Conveyor sections butt end to end and are bolted together through plates in the ends of their side rails. We need the plate for the taller rail, 400 a year.

The rail is a channel of 5.7 mm steel sheet, 130 mm high and 38.1 mm wide over its flanges, open on the outer side, with 5.7 mm inside bend radii. The plate stays in it for good, flush with the joint face.

Measured from the rail's inner face and underside, the neighbour's three M10 bolts lie 21.9 mm outboard, at 22.2, 79.4 and 104.8 mm up. A welded frame can come out 3 mm wide or narrow, so the bolts may be that far off sideways. Each section stands on its own anchored feet, and the bolts only keep the rails in line. The hall is dry and dusty.

This plate fills the rail's open section and offers three bolt openings to the next conveyor. It is flat S235, laser cut, welded in and powder coated with the frame. At 5.7 mm it comes from the same sheet as the rail.

The blank is 32.4 × 118 mm. That leaves 0.3 mm to each flange, so it slips in before welding, and its outer edge ends level with the flange toes. The two inner corners have a 6.3 mm radius to clear the rail's 5.7 mm bends.

The bolt openings are slots, 19 × 11 mm, lying across the line. An M10 bolt can move 4.5 mm either way in them, which covers the 3 mm error in frame width. Upright slots would not help with that error. With the bolt centred, a 20 mm washer stays on the plate, 6.2 mm from either side edge.

CAD program (build123d, mm):

```python
"""Chain coupling."""

from build123d import *

IN = 25.4
RAIL_T = 5.7  # 4 gauge
CLEAR = {4: 4.5, 5: 5.5, 6: 6.6, 8: 9, 10: 11, 12: 13.5, 20: 22}
FLANGE = 1.5 * IN
CHAIN_RAIL_H = 130
COUPLING_SLOT, COUPLING_PLAY = 19, 0.3
COUPLING_SLOT_Z = (0.875 * IN, 3.125 * IN, 4.125 * IN)
FROM_LEFT = (Align.MIN, Align.CENTER)


def stiffener(depth):
    """A plate that fills the section of a side channel."""
    with BuildPart() as part:
        with BuildSketch(Plane.XZ) as blank:
            with Locations((RAIL_T, depth / 2)):
                Rectangle(FLANGE - RAIL_T, depth - 2 * (RAIL_T + COUPLING_PLAY), align=FROM_LEFT)
            fillet(blank.vertices().group_by(Axis.X)[0], RAIL_T + 2 * COUPLING_PLAY)
        extrude(amount=RAIL_T / 2, both=True)
    return part.part


depth = CHAIN_RAIL_H
slots = 3

with BuildPart() as part:
    add(stiffener(depth))
    with BuildSketch(Plane.XZ), Locations([((FLANGE + RAIL_T) / 2, z) for z in COUPLING_SLOT_Z[:slots]]):
        SlotOverall(COUPLING_SLOT, CLEAR[10])
    extrude(amount=RAIL_T / 2, both=True, mode=Mode.SUBTRACT)

result = part.part
```
